In a two-stage planetary gearbox, the first carrier's hub needs a bearing inside the rear cheek of the output carrier. Take that cheek's rear face as zero, forward positive.

- Seat in the output carrier: 17 mm bore, 6.65 mm deep.
- Hub: steel, 14.85 mm, from −2.4 to +5.4. It must keep some radial play, so that its sun gear can centre itself.
- The first carrier's flat face, at −2.4, may drift forward and needs a stop.
- Planet washers turn across the bore's front end at +6.15.
- Four 7 mm pins, on a 13.2 mm radius, start at +0.5 and must not work out to the rear.
- The hub turns 1,394 rpm faster than the output carrier. Load is little more than the carrier's weight. EP grease.
- 1,000 a year.

The rubbing speed is π × 0.015 × 1,394/60 = 1.1 m/s at a light load, in grease. A plain phosphor bronze bush does that in a 1 mm wall, where needles wouldn't fit. It is turned from bar and parted off.

The outside is 17.05 mm, a press of 0.05 mm. The bore is 15 mm; even if pressing closes it by the full 0.05 mm, the hub keeps 0.10 mm of play.

A flange does two jobs. It is 22 mm across, so it covers the inner 1.3 mm of each pin and keeps the pins from creeping out. It is 2.1 mm thick, which leaves 0.3 mm to the first carrier's face and gives that carrier a bronze stop. The body ends at +6.0, 0.15 mm short of the planet washers.

The part in build123d (millimetres):

```python
"""Carrier bush, along z with +z forward. Its z = 0 is the flange's rear face, 2.1 mm behind the cheek's rear face.

Stations are distances along the gearbox's axis; the cheek's rear face is at station 341.
"""

import math
from typing import NamedTuple
from build123d import *

PRESS = 0.05  # of the bush in its seat, on the diameter
LEAD = 0.5  # lead-in of bores and spigots
EDGE = 0.3  # broken outer edges
BLANK_D = 67  # radial reach of the cut for a groove; this bush has none
SECOND_WASHER_T = 0.5
PLANET_PLAY = 0.1
SECOND_PLANET_AT = 347.75
CARRIER_HUB_D = 15
BUSH_D = 17
CAGE_AT = 341
CARRIER_FACE = 338.6
POSTS_AT = SECOND_PLANET_AT - PLANET_PLAY - SECOND_WASHER_T


class Turning(NamedTuple):
    """A half section, rear to front. Corners are (diameter, station) or (diameter, station, chamfer); grooves and recesses (diameter, from, to)."""

    outside: list
    inside: list = []
    grooves: list = []
    recesses: list = []

    @property
    def start(self):
        return self.outside[0][1]

    @property
    def end(self):
        return self.outside[-1][1]

    def contour(self, corners):
        """Radius and z of a run of corners, with its chamfers cut."""
        outer = corners is self.outside
        run = [(c[0] / 2, c[1] - self.start) for c in corners]
        run = [(0 if outer else 99, run[0][1]), *run, (0 if outer else 99, run[-1][1])]
        points = []
        for before, here, after, corner in zip(run, run[1:], run[2:], corners):
            for other in (before, after) if len(corner) > 2 else ():
                part = corner[2] / math.dist(here, other)
                points.append((here[0] + (other[0] - here[0]) * part, here[1] + (other[1] - here[1]) * part))
            points += [here] * (len(corner) == 2)
        return points


def half_section(turning):
    outside, inside = turning.contour(turning.outside), turning.contour(turning.inside) if turning.inside else []
    length = turning.end - turning.start
    front = [] if inside and inside[-1][1] == length else [(0, length)]
    rear = [] if inside and inside[0][1] == 0 else [(0, 0)]
    with BuildSketch(Plane.XZ) as section:
        with BuildLine():
            Polyline(*outside, *front, *inside[::-1], *rear, close=True)
        make_face()
        for d, a, b in turning.grooves:
            with Locations((d / 2, a - turning.start)):
                Rectangle(BLANK_D, b - a, align=(Align.MIN, Align.MIN), mode=Mode.SUBTRACT)
        for d, a, b in turning.recesses:
            with Locations((0, a - turning.start)):
                Rectangle(d / 2, b - a, align=(Align.MIN, Align.MIN), mode=Mode.SUBTRACT)
    return section.sketch


CARRIER_BUSH = Turning(  # its flange keeps the second pins in
    [(22, CARRIER_FACE + 0.3), (22, CAGE_AT), (BUSH_D + PRESS, CAGE_AT), (BUSH_D + PRESS, POSTS_AT - 0.15, EDGE)],
    [(CARRIER_HUB_D, CARRIER_FACE + 0.3, LEAD), (CARRIER_HUB_D, POSTS_AT - 0.15)],
)

with BuildPart() as bush:
    revolve(half_section(CARRIER_BUSH), Axis.Z)

result = bush.part
```
